Design the front half of the bodywork round a robot's base. It meets trolleys and shoes daily, and comes off forward. Origin at the base's middle on the floor, y rearward.

The deck above is 460 wide with its front at y = −320. Its front corners are cut off at 45° by 47 mm, rounded to 28 and 13 mm; the shell must follow it. A light band begins at height 212. The chassis plate, heights 142 to 150, follows the same outline 3 mm further in, with M3 threads in its edges at y = −40 and −230. The rear half meets the shell at y = 0, and side skirts end below it at 139.5.

A sensor housing 142 wide fills the nose from height 60. It looks out through an opening 126 wide, heights 66 to 148. Ten ultrasonic heads in 13.3 mm rubber sleeves sit at height 159, in pairs 24 apart: ahead, on both cut corners, and at the sides at y = −162.

150 a year.

The outline has only straight runs and 45° corners, so one strip of sheet with four bends makes it. I use 5052, which bends without cracking, 3 mm thick to fill the step between deck and chassis edge and to stand up to knocks. It is cut by laser, bent and powder coated.

The inner bend radii are 25 and 10 mm, so the outside follows the deck's 28 and 13 mm. The strip runs from height 140, just above the skirts, to 211.5, and stops 0.3 mm short of the seam. That leaves 0.5 mm under the light band, as over the skirts. An edge at 212 would have no gap there, and the coat, some 0.1 mm thick, would make it rub as the shell slides on and off.

In the middle a tongue 144 mm wide reaches down to 60 and covers the sensor housing, with the 126 × 82 mm window cut in it.

The ten sensor holes are 13 mm, 0.3 less than the rubber sleeves, which hold by their squeeze. Four countersunk M3 screws at the sides hold the shell. None is needed in front, where the shell wraps round the chassis.

The part in FreeCAD (millimetres):

```python
"""Front shell."""

import math
import FreeCAD as App
import Part
from FreeCAD import Vector

SIDES = (1, -1)
CLEARANCE = {2: 2.2, 2.5: 2.7, 3: 3.4, 4: 4.5, 5: 5.5, 6: 6.6, 8: 9}
SUNK_HEAD, SUNK_BELOW = 2.24, 0.2  # ISO 10642: head over shank, and how far it lies under the face
BASE_W, BASE_L, BASE_CHAMFER, BASE_RADII = 460, 640, 47, (28, 13)
SHELL_BOTTOM = 140
BAND_BOTTOM = 212
SHELL_T = 3
NOSE_W = 144
NOSE_BOTTOM = 60
RECESS_W = 126
RECESS_Z = (66, 148)
SONAR_Z, SONAR_D, SONAR_PITCH, SONAR_CORNER_X = 159, 13, 24, 209.5
SONAR_SIDE_Y = 162
CHASSIS_Z, CHASSIS_T = 142, 8
SHELL_SCREW_Y = (40, 230)
X = Vector(1, 0, 0)
Y = Vector(0, 1, 0)
Z = Vector(0, 0, 1)
FAR = 400


def outline(corners):
    """A face through corners (u, v) or (u, v, radius)."""
    points, runs = [Vector(c[0], c[1], 0) for c in corners], []
    for k, (p, c) in enumerate(zip(points, corners)):
        if len(c) < 3:
            runs.append([p])
            continue
        back = (points[k - 1] - p).normalize()
        on = (points[(k + 1) % len(points)] - p).normalize()
        radius, half = c[2], back.getAngle(on) / 2
        reach = radius / math.tan(half)
        middle = (back + on).normalize() * (radius / math.sin(half) - radius)
        runs.append([p + back * reach, p + middle, p + on * reach])
    edges = []
    for run, after in zip(runs, runs[1:] + runs[:1]):
        if len(run) == 3:
            edges.append(Part.Arc(*run).toShape())
        edges.append(Part.makeLine(run[-1], after[0]))
    return Part.Face(Part.Wire(edges))


def rectangle(u0, u1, v0, v1, radius):
    return outline([(u0, v0, radius), (u1, v0, radius), (u1, v1, radius), (u0, v1, radius)])


def pad_y(face, start, end):
    """Extrudes an outline drawn in (x, z) along y."""
    upright = face.rotated(Vector(0, 0, 0), X, 90)
    return upright.translated(Y * start).extrude(Y * (end - start))


def plain(places, d, depth):
    """Through holes, from the face at which the drill enters."""
    return [Part.makeCylinder(d / 2, depth + 2, at - along, along) for at, along in places]


def sunk(places, m, depth):
    """Through holes with a 90 degree countersink."""
    r = (SUNK_HEAD * m + 2 * SUNK_BELOW) / 2 + 0.5
    cones = [Part.makeCone(r, 0, r, at - along * 0.5, along) for at, along in places]
    return plain(places, CLEARANCE[m], depth) + cones


BASE_FRONT = -BASE_L / 2
BASE_CORNER = [(BASE_W / 2 - BASE_CHAMFER, BASE_FRONT, BASE_RADII[0]), (BASE_W / 2, BASE_FRONT + BASE_CHAMFER, BASE_RADII[1])]


def half_rim(inset=0):
    """The path round the front half of the base."""
    shift = inset * math.tan(math.radians(22.5))
    (x0, y0, r0), (x1, y1, r1) = BASE_CORNER
    corners = [(x0 - shift, y0 + inset, r0 - inset), (x1 - inset, y1 + shift, r1 - inset)]
    side = BASE_W / 2 - inset
    return [(-side, -0.3), *((-x, y, r) for x, y, r in corners[::-1]), *corners, (side, -0.3)]


def shell_screws():
    """On the outside of the shell's two sides."""
    z = CHASSIS_Z + CHASSIS_T / 2
    return [(Vector(side * BASE_W / 2, -y, z), X * -side) for side in SIDES for y in SHELL_SCREW_Y]


def sonars():
    """Of a half shell: pairs straight ahead, on both corners and on both sides."""
    corner = Vector(SONAR_CORNER_X, BASE_FRONT + SONAR_CORNER_X - BASE_CORNER[0][0], SONAR_Z)
    pairs = [(Vector(0, BASE_FRONT, SONAR_Z), Y)]
    pairs += [(Vector(side * corner.x, corner.y, corner.z), Vector(-side, 1, 0).normalize()) for side in SIDES]
    pairs += [(Vector(side * BASE_W / 2, -SONAR_SIDE_Y, SONAR_Z), X * -side) for side in SIDES]
    return [(at + inward.cross(Z) * (k * SONAR_PITCH / 2), inward) for at, inward in pairs for k in SIDES]


# its coated edge slides clear of the light band
sheet = outline(half_rim() + half_rim(SHELL_T)[::-1])
shell = sheet.translated(Z * NOSE_BOTTOM).extrude(Z * (BAND_BOTTOM - 0.5 - NOSE_BOTTOM))

for side in SIDES:
    beside_nose = outline([(side * NOSE_W / 2, 0), (side * NOSE_W / 2, SHELL_BOTTOM, 8), (side * FAR, SHELL_BOTTOM), (side * FAR, 0)])
    shell = shell.cut(pad_y(beside_nose, -FAR, FAR))
shell = shell.cut(pad_y(rectangle(-RECESS_W / 2, RECESS_W / 2, *RECESS_Z, 3), -FAR, 0))

for cutter in sunk(shell_screws(), 3, SHELL_T) + plain(sonars(), SONAR_D, SHELL_T):
    shell = shell.cut(cutter)

result = shell.removeSplitter()
Part.show(result)
```
